Hot refrigerant vapour has to get from the compressor of a benchtop centrifuge to its condenser. Zero is the mouth of the compressor's socket; x is to the right, y to the rear, z up.

- Both sockets face up, with a 6.45 mm bore 8 mm deep. The condenser's mouth is at (18, 189, 31).
- The compressor rocks on rubber grommets, mostly at start and stop; the condenser is fixed. The joints must not crack from it.
- R134a at up to 18 bar.
- Free room: the compressor's top is at z −28, the condenser's at z 13 from y 147 on. The cabinet's deck is at z 88 and its side wall at x 56. The cold suction line lies left of x −44.
- 600 pieces a year.

The two ends move against each other, so the pipe has to act as a spring. A short direct pipe would pass the compressor's rocking straight to the joints.

I put two full turns of 30 mm radius into it, which adds 2 x 2 x 3.14 x 30 = 377 mm of tube that can bend and twist. The turns are upright and stay about 41 mm higher than the compressor's top. Their pitch is 9 mm, so they stay 2.6 mm apart, and over two turns they shift the pipe by 18 mm, just the sideways offset between the sockets.

The tube is copper, 6.35 x 0.8 mm, which bends cold and brazes easily. At 18 bar the wall sees 1.8 x 4.75 / 1.6 = 5 MPa.

The two end bends have a 20 mm radius, about three diameters, so the bore stays open. The highest run passes 8 mm under the deck. Both ends point down and enter their sockets by the full 8 mm.

CAD program (CadQuery, mm):

```python
"""Discharge pipe, drawn in its place in the centrifuge: the brief's zero, the mouth of the compressor's socket, is at (310, 85, 215) here."""

import cadquery as cq

X, Y, Z = cq.Vector(1, 0, 0), cq.Vector(0, 1, 0), cq.Vector(0, 0, 1)
PIPE_D = 6.35
PIPE_WALL = 0.8
PIPE_BEND = 20
SOCKET = 8
STUB_Z = 215
DRIER_Z = 246
DISCHARGE = (310, 85)
LOOP_R = 30
LOOP_TURNS = 2
LOOP_PITCH = 9
LOOP_TOP = 292
CONDENSER_IN = (DISCHARGE[0] + LOOP_TURNS * LOOP_PITCH, 274)


def section(start, toward, heading):
    """Pipe section at start, facing heading, with its local x toward the next bend."""
    return cq.Workplane(cq.Plane(start, toward, heading)).circle(PIPE_D / 2).circle(PIPE_D / 2 - PIPE_WALL)


x_in, y_in = DISCHARGE
x_out, y_out = CONDENSER_IN
bend_z = LOOP_TOP - PIPE_BEND
loop_y = y_in + PIPE_BEND + 45

# Up from the discharge stub and over to the loop
riser = section((x_in, y_in, STUB_Z - SOCKET), Y, Z).extrude(bend_z - STUB_Z + SOCKET)
first_bend = section((x_in, y_in, bend_z), Y, Z).revolve(90, (PIPE_BEND, 0), (PIPE_BEND, 1))
lead_in = section((x_in, y_in + PIPE_BEND, LOOP_TOP), -Z, Y).extrude(45)

# Loop, one turn at a time
loop_plane = cq.Plane((x_in, loop_y, LOOP_TOP - LOOP_R), Z, X)
helix = cq.Wire.makeHelix(LOOP_PITCH, LOOP_PITCH, LOOP_R, lefthand=True).moved(loop_plane.location)
turn = section((x_in, loop_y, LOOP_TOP), -Z, Y).sweep(helix, isFrenet=True, clean=False)
turns = [turn.translate((k * LOOP_PITCH, 0, 0)) for k in range(LOOP_TURNS)]

# Across to the condenser and down into its socket, whose mouth is at DRIER_Z
lead_out = section((x_out, loop_y, LOOP_TOP), -Z, Y).extrude(y_out - PIPE_BEND - loop_y)
last_bend = section((x_out, y_out - PIPE_BEND, LOOP_TOP), -Z, Y).revolve(90, (PIPE_BEND, 0), (PIPE_BEND, 1))
drop = section((x_out, y_out, bend_z), -Y, -Z).extrude(bend_z - DRIER_Z + SOCKET)

# Walls of all lengths, closed by the two end faces
lengths = [riser, first_bend, lead_in, *turns, lead_out, last_bend, drop]
walls = [face for length in lengths for face in length.faces().vals() if face.geomType() != "PLANE"]
ends = [riser.faces("<Z").val(), drop.faces("<Z").val()]
pipe = cq.Solid.makeSolid(cq.Shell.makeShell([*walls, *ends])).fix()

result = cq.Workplane(obj=pipe)
```
